- A small bearing post; two of them carry the folding blade of a sundial.
- Datum: the upper face of the hour plate on which it stands. The plate is 1.5 mm thick with a 3.1 mm hole.
- The blade's journal is 3.44 mm across and 4 mm long, and turns on an axis 4.5 mm above the face. In one post a spring finger on the journal rubs on the bore, so the bore must be smooth and true to size.
- A nut, M3 x 0.5 and 3 mm thick, holds the post from below.
- When the plate is folded, one post also carries it: the lower end stands on a rim 5 mm below the face.
- Side load at the axis: up to 30 N on one post, if someone pushes the blade.
- Nothing should rise more than 8 mm above the face, so that the instrument packs flat.
- 2,400 a year, non-magnetic.

Two levels matter, the bore's axis and the lower end, and both are measured from the shoulder that sits on the plate. Turning makes shoulder, stem and head true to each other, so the post is turned from C360 brass bar, then cross-drilled in a jig and reamed to 3.5 mm. Reaming gives the smooth bore that the finger rubs on.

The head is 5.5 mm across, which leaves 1 mm of wall on each side of the bore and more length than the 4 mm journal needs. It is 7 mm high, so 0.75 mm of brass closes the top over the journal.

The stem is M3 and exactly 5 mm long. It passes the 1.5 mm plate and the 3 mm nut, and its last 0.5 mm stands proud to rest on the rim, so the nut never touches. The thread stops 1.1 mm short of the shoulder, inside the plate's hole. Both ends have 0.3 mm chamfers.

CAD program (CadQuery, mm):

```python
"""Post."""

import cadquery as cq

BASE_Z = 19
BASE_T = 2
DECK = BASE_Z + BASE_T
EDGE = 0.3  # chamfer on turned ends
BOWL_H = 14
PLATE_Z = 38.5
PLATE_T = 1.5
FACE = PLATE_Z + PLATE_T
POST_D = 5.5
POST_H = 7
AXIS_H = 4.5
JOURNAL_D = 3.5
POST_STEM = FACE - DECK - BOWL_H  # with the plate folded, one post's lower end rests on the rim
STEM_D = 3

post = (
    cq.Workplane("XY")
    .circle(POST_D / 2)
    .extrude(POST_H)
    .faces(">Z")
    .edges()
    .chamfer(EDGE)
    .faces("<Z")
    .workplane()
    .circle(STEM_D / 2)
    .extrude(POST_STEM)
    .faces("<Z")
    .edges()
    .chamfer(EDGE)
)

journal = (
    cq.Workplane("XZ", origin=(0, 0, AXIS_H))
    .circle(JOURNAL_D / 2)
    .extrude(POST_D, both=True)
)

result = post.cut(journal)
```
